A vacuum capacitor needs an end plate on its drive side that is terminal, mount and vacuum wall in one. Take the bracket's contact face as zero: 51.5 to 65.5 mm in diameter, with six M4 screws on a 58.5 mm circle that reach 6 mm in. Going inwards, a 29.5 mm cap presses on the plate at 11 mm with up to 225 N, and a copper collar of 71.5 mm bore seats at 12 mm. A guide with a 26 mm neck passes through the middle, its 30 mm shoulder against the inside at 15 mm. Round it, the 56 mm end of a bellows seats at the same height and must be sealed on its side as well as its end. The plate passes 60 A at 13.56 MHz from bracket to bellows. Yearly need: 1,000.

Current, sealing and brazing all point to OFHC copper, turned from bar and silver plated outside once the vessel is shut.

The contact face becomes a ring 11 mm high, hollow to save weight and leave room for the cap. Its M4 holes are threaded 8 mm and drilled 10 mm deep, which leaves 5 mm of copper before the vacuum.

The floor is 4 mm thick. The cap's 225 N acts about 12 mm inside the ring, and the mean hoop bending stress is about 13 MPa, low enough for soft copper.

A raised lip on the inside forms a socket of 56.1 × 1.5 mm, so the bellows is brazed on wall and floor; a 0.5 mm chamfer leads it in. The 26.05 mm centre bore is held within 0.03 mm of the collar's spigot, because it sets where the guide stands. A small groove at the spigot's root holds the filler wire.

The part in CadQuery (millimetres):

```python
"""Top plate. An end plate with a bore for the guide and a socket for the bellows' cuff."""

import cadquery as cq

EDGE = 0.3  # edge break
LEAD_IN = 0.5
BRAZE_PLAY = 0.05  # on the diameter of a brazed spigot
M4, M4_PITCH = 4, 0.7
RING_D, RING_BORE, RING_H = 65.5, 51.5, 11
RING_ROOT_R, FLOOR_R = 0.8, 0.5
PLATE_D, PLATE_T, RIM_T = 72.5, 4, 1
BOLT_CIRCLE = (RING_D + RING_BORE) / 2
BOLTS = 6
BOLT_SINK_D = 4.6
BOLT_THREAD_L, BOLT_DRILL_L = 8, 10
FILLER_W = 0.6  # groove for the braze wire at the spigot's root
COLLAR_SEAT_D = 71.5
SOCKET_H, CUFF_PLAY = 1.5, 0.1  # the socket takes the bellows' cuff
BELLOWS_D = 56
NOSE_D = 26
SPIGOT_D = COLLAR_SEAT_D - BRAZE_PLAY
FILLER_ROOT_D = SPIGOT_D - 2 * FILLER_W
RIM_H, END_H = RING_H + RIM_T, RING_H + PLATE_T
LIP_H = END_H + SOCKET_H
CUFF_SEAT_D = BELLOWS_D + CUFF_PLAY
NECK_SEAT_D = NOSE_D + BRAZE_PLAY


def half_section(*corners):
    """The outline of a round piece, from corners given as (diameter, z)."""
    return cq.Workplane("XZ").polyline([(d / 2, z) for d, z in corners]).close()


def rims(piece, *corners):
    """The round edges of a piece at these (diameter, z)."""
    return piece.edges("%CIRCLE").filter(
        lambda e: any(abs(2 * e.radius() - d) < 1e-3 and abs(e.Center().z - z) < 1e-3 for d, z in corners)
    )


# The mounting ring stands on z = 0; the blind holes end outside the vacuum.
plate = half_section(
    (NECK_SEAT_D, RING_H), (RING_BORE, RING_H), (RING_BORE, 0), (RING_D, 0), (RING_D, RING_H),
    (PLATE_D, RING_H), (PLATE_D, RIM_H), (FILLER_ROOT_D, RIM_H), (FILLER_ROOT_D, RIM_H + FILLER_W),
    (SPIGOT_D, RIM_H + FILLER_W), (SPIGOT_D, LIP_H),
    (CUFF_SEAT_D, LIP_H), (CUFF_SEAT_D, END_H), (NECK_SEAT_D, END_H),
).revolve(360, (0, 0, 0), (0, 1, 0))

plate = rims(plate, (RING_D, RING_H)).fillet(RING_ROOT_R)
plate = rims(plate, (RING_BORE, RING_H)).fillet(FLOOR_R)
plate = rims(
    plate, (RING_BORE, 0), (RING_D, 0), (PLATE_D, RING_H), (SPIGOT_D, LIP_H), (NECK_SEAT_D, END_H)
).chamfer(EDGE)
plate = rims(plate, (CUFF_SEAT_D, LIP_H)).chamfer(LEAD_IN)

result = (
    plate.faces("<Z").workplane(origin=(0, 0, 0))
    .polarArray(BOLT_CIRCLE / 2, 0, 360, BOLTS)
    .cskHole(M4, BOLT_SINK_D, 90, BOLT_THREAD_L)
    .polarArray(BOLT_CIRCLE / 2, 0, 360, BOLTS)
    .hole(M4 - M4_PITCH, BOLT_DRILL_L)
)
```
